A drone's motor and its controller box ride on the end of a round arm tube. One part joins the box to the tube. Datum: the point where the rotor's axis crosses the tube's axis; x outward, z up.

- Tube: 35 mm outside, ending at x = 22, with a 3.2 mm rivet hole in its side at x = -9.
- Box: flat underside at z = 21, with 4.5 mm holes at (±20, ±24) for M4 screws from below.
- Leads leave the tube's open end and rise into the box through a 14 mm hole at x = 28.
- A lamp with a 34.9 mm spigot, 7 mm long, closes the outer end at x = 42. Side screws of 2.2 mm hold it at x = 38.5. Its tab, 16 mm wide, reaches back under the ring to x = 32, between z = -20.5 and -34.
- Load: 160 N up and 6.5 N m about the rotor's axis.
- The pod must be replaceable, and its upright angle must come back.
- 12,000 a year.

Ring, flat top and pinch lugs can share one constant section. I extrude it in 6061, saw it to 84 mm and mill the rest.

The ring is 40 mm outside and 35.2 mm inside. It grips 64 mm of tube, from x = -42 to 22, and its outer end is left free for leads and lamp. Above it a 4 mm flange, 59.4 mm wide, makes the seat for the box. The four screw heads fit under it, beside the ring.

A 2 mm slit runs down through a keel, and three M4 screws at z = -27 pinch it. One side of the keel is tapped, so no nuts are needed. The keel is cut back to 52 mm, as only the screws need it and the lamp's tab takes the room at the outer end.

A rivet at x = -9 sets the upright angle and backs up the grip. It can be drilled out to change the pod. Two slots are milled through the sides.

The model, in CadQuery:

```python
"""Pod clamp."""

import math
import cadquery as cq

CLEAR = {2.2: 2.6, 3: 3.4, 4: 4.5, 5: 5.5}  # clearance holes
LEAD_IN = 0.6  # chamfer at the mouth of a seat
TUBE_D = 35
POD_CLAMP_HALF = 42
POD_RING_D = 40
POD_BORE = TUBE_D + 0.2
POD_SLIT = 2
POD_FLANGE = (17, 21)
POD_LUG_BLEND = 5.5
POD_LUG_HALF, POD_LUG_Y, POD_LUG_Z, POD_SCREWS, POD_SCREW_Z = 26, 7, -33, (-17, 0, 17), -27
POD_SLOTS = (-21, 19)
POD_SLOT = (6, 20)
POD_RIVETS = (-9, 6)
RIVET_HOLE = 3.2
POD_BOLTS = [(x, y) for x in (-20, 20) for y in (-24, 24)]
POD_CABLE_X, POD_CABLE_HOLE = 28, 14
CASE_HALF = 30.2
LAMP_PEG_X = 38.5


def pod_clamp_body():
    """The extrusion: a ring for the 35 mm tube, a keel below it and a flange above."""
    length = 2 * POD_CLAMP_HALF
    end = cq.Workplane("YZ", origin=(-POD_CLAMP_HALF, 0, 0))
    flange = cq.Workplane("XY", origin=(0, 0, POD_FLANGE[0])).box(
        length, 2 * CASE_HALF - 1, POD_FLANGE[1] - POD_FLANGE[0], centered=(True, True, False)
    )
    keel = cq.Workplane("XY", origin=(0, 0, POD_LUG_Z)).box(
        length, 2 * POD_LUG_Y, -POD_LUG_Z, centered=(True, True, False)
    )
    body = end.circle(POD_RING_D / 2).extrude(length).union(flange).union(keel)
    body = (
        body.edges("|X")
        .filter(
            lambda e: abs(math.hypot(e.Center().y, e.Center().z) - POD_RING_D / 2) < 0.01
            and abs(e.Center().z) > 1
        )
        .fillet(1.5)
    )
    body = (
        body.edges("|X")
        .filter(lambda e: abs(e.Center().y) > CASE_HALF - 1 or e.Center().z < POD_LUG_Z + 1)
        .fillet(1)
    )
    bore = cq.Workplane("YZ", origin=(-POD_CLAMP_HALF, 0, 0)).circle(POD_BORE / 2).extrude(length)
    return body.cut(bore)


clamp = (
    pod_clamp_body()
    .faces("<X")
    .edges("%CIRCLE")
    .filter(lambda e: abs(e.radius() - POD_BORE / 2) < 0.01)
    .chamfer(LEAD_IN)
)
slit = cq.Workplane("XY", origin=(0, 0, POD_LUG_Z)).box(
    2 * POD_CLAMP_HALF, POD_SLIT, -POD_LUG_Z, centered=(True, True, False)
)
lug_ends = (
    cq.Workplane("XZ", origin=(0, CASE_HALF, 0))
    .pushPoints([(s * (POD_LUG_HALF + 20), -POD_RING_D / 2 - 20) for s in (-1, 1)])
    .rect(40, 40)
    .extrude(2 * CASE_HALF)
    .edges("|Y")
    .fillet(POD_LUG_BLEND)
)
cross_holes = (
    cq.Workplane("XZ", origin=(0, CASE_HALF, 0))
    .pushPoints([(x, 0) for x in POD_SLOTS])
    .slot2D(POD_SLOT[1], POD_SLOT[0], 90)
    .pushPoints([(x, 0) for x in POD_RIVETS])
    .circle(RIVET_HOLE / 2)
    .pushPoints([(LAMP_PEG_X, 0)])
    .circle(CLEAR[2.2] / 2)
    .pushPoints([(x, POD_SCREW_Z) for x in POD_SCREWS])
    .circle(2)
    .extrude(2 * CASE_HALF)
)
screw_clearance = (
    cq.Workplane("XZ")
    .pushPoints([(x, POD_SCREW_Z) for x in POD_SCREWS])
    .circle(CLEAR[4] / 2)
    .extrude(CASE_HALF)
)
flange_holes = (
    cq.Workplane("XY", origin=(0, 0, POD_FLANGE[1]))
    .pushPoints(POD_BOLTS)
    .circle(CLEAR[4] / 2)
    .pushPoints([(POD_CABLE_X, 0)])
    .circle(POD_CABLE_HOLE / 2)
    .extrude(-10)
)

result = clamp.cut(slit).cut(lug_ends).cut(cross_holes).cut(screw_clearance).cut(flange_holes)
```
